- A standing wheelchair's seat is turned by two passive struts, one a side, as the back rises. This is the strut.
- Lower end: 12 mm journal fixed to the base. Upper end: 12 mm journal on the seat's horn, 211.5 mm away.
- Both journals take bought flanged bushes, 14 mm outside.
- Across the chair, the strut's outer face lies 2 mm from the bar that carries the lower journal. The seat rail's face is 10 mm from its inner face.
- Motion: it swings 51° about the lower journal, slowly, a few dozen times a day.
- Load: compression. 1,500 N on the seat's front edge puts 1.8 kN into each strut.
- 400 a year; indoors, wiped wet.

A two-hole strut in compression has to be checked for buckling first. I choose 6 mm 6061 plate, 23 mm wide. Its weak axis has I = 23 × 6³ / 12 = 414 mm⁴, so it buckles at π² × 69,000 × 414 / 211.5² = 6.3 kN, 3.5 times the load.

The strut is cranked, with its knee 15 mm off the line between the journals and 22 mm short of the upper one. That adds bending: 1,800 × 15 / 529 = 51 MPa in a straight bar, and about 1.6 times as much, 82 MPa, at the knee's inside radius of 10 mm. With 13 MPa of direct stress the total is 95 MPa, far below the alloy's yield of about 240.

The ends are round, with 4.5 mm of wall about each 14 mm bore. The plate is laser cut, and the bores are reamed with lead-ins, because a laser-cut hole is not true enough to hold a pressed bush.

The part in CadQuery (millimetres):

```python
"""Rocker. Swings the seat down behind the legs as the back rises. The lower journal is the origin, and x runs to the upper one."""

import math
import cadquery as cq

ROCKER_FOOT, ROCKER_TOP = (-370, 467), (-356, 678)
THIN = 6
BUSH_D = 14
LEAD = 0.4
WIDTH = 23
BEND = 10  # inside radius

length = math.dist(ROCKER_FOOT, ROCKER_TOP)

# The centre line: two legs that meet at the knee
knee, top = cq.Vector(length - 22, -15), cq.Vector(length, 0)
a, b = knee.normalized(), (top - knee).normalized()
left_a = cq.Vector(-a.y, a.x) * (WIDTH / 2)
left_b = cq.Vector(-b.y, b.x) * (WIDTH / 2)

# The bend starts and ends this far from the knee
reach = (BEND + WIDTH / 2) * math.tan(a.getAngle(b) / 2)
bend_start, bend_end = knee - a * reach, knee + b * reach


def xy(point):
    return point.x, point.y


rocker = (
    cq.Workplane("XY")
    .moveTo(*xy(left_a * -1))
    .lineTo(*xy(bend_start - left_a))
    .tangentArcPoint(xy(bend_end - left_b), relative=False)
    .lineTo(*xy(top - left_b))
    .tangentArcPoint(xy(top + left_b), relative=False)
    .lineTo(*xy(bend_end + left_b))
    .tangentArcPoint(xy(bend_start + left_a), relative=False)
    .lineTo(*xy(left_a))
    .tangentArcPoint(xy(left_a * -1), relative=False)
    .close()
    .extrude(THIN)
)

# Reamed bores, with a lead-in at both mouths
rocker = (
    rocker.faces(">Z")
    .workplane(origin=(0, 0, 0))
    .pushPoints([(0, 0), (length, 0)])
    .hole(BUSH_D)
    .edges(cq.selectors.RadiusNthSelector(0))
    .chamfer(LEAD)
)

result = rocker
```
